- Spring and damper of a skateboard's steering: it lets the truck's arm swing and brings it back to the middle.
- It works against a second bushing of like stiffness on the arm's other side.
- Datum: the floor of the arm's round seat, 25.5 mm across with a 2.5 mm corner radius.
- Through that floor: a 17.5 mm hole, its edge rounded to 1.2 mm, which clears the kingpin as the seat tilts.
- At the other end: a shallow steel cup with a 20 mm flat floor, 15.8 mm from the datum once the nut is set.
- Through the middle: a 9.53 mm kingpin.
- The seat tilts up to 36.5° each way about its own middle.
- With a rider on one truck, 964 N presses the seat toward this bushing. Neither bushing may go slack.
- Rain, grit, 40 °C; replaced by the owner.
- Volume: 20,000 a year.

A solid block of polyurethane does the work of a spring and a damper, and cannot rust. TPU of 93A is injection moulded; the plain shape has no undercut.

The block is a straight cylinder, 25 mm across, which fills its seat with 0.25 mm to spare all round. It is 17 mm tall when free, so the set nut squeezes it by 1.2 mm. At an assumed modulus of 40 MPa its whole 418 mm² section would give about 985 N/mm, hence at most 1.2 kN of preload. But the seat's floor, with its 17.5 mm hole, backs only the outer 250 mm². That ring alone gives about 590 N/mm and 0.7 kN, a little less if its partner is softer. The rider's 964 N is shared by the pair, about 480 N each, so even then the opposite bushing keeps some 220 N and stays tight. Test pieces must confirm the modulus.

The bore is 9.6 mm, a close sliding fit on the kingpin. Both outer edges are rounded to 2.5 mm to match the seat's corner and the cup's bend; a sharp edge would be pinched there and tear.

The model, in CadQuery:

```python
"""Barrel bushing. Polyurethane 93A, at its free height; it stands on the face that lies in the hanger."""

import cadquery as cq

bushing_d = 25
bushing_height = 17
bushing_bore = 9.6
bushing_edge = 2.5
top_d = bushing_d

bushing = (
    cq.Workplane("XZ")
    .polyline([
        (bushing_bore / 2, 0),
        (bushing_d / 2, 0),
        (top_d / 2, bushing_height),
        (bushing_bore / 2, bushing_height),
    ])
    .close()
    .revolve(360, (0, 0), (0, 1))
    .edges("%CIRCLE")
    .filter(lambda e: e.radius() > bushing_bore / 2 + 0.01)
    .fillet(bushing_edge)
)

result = bushing
```
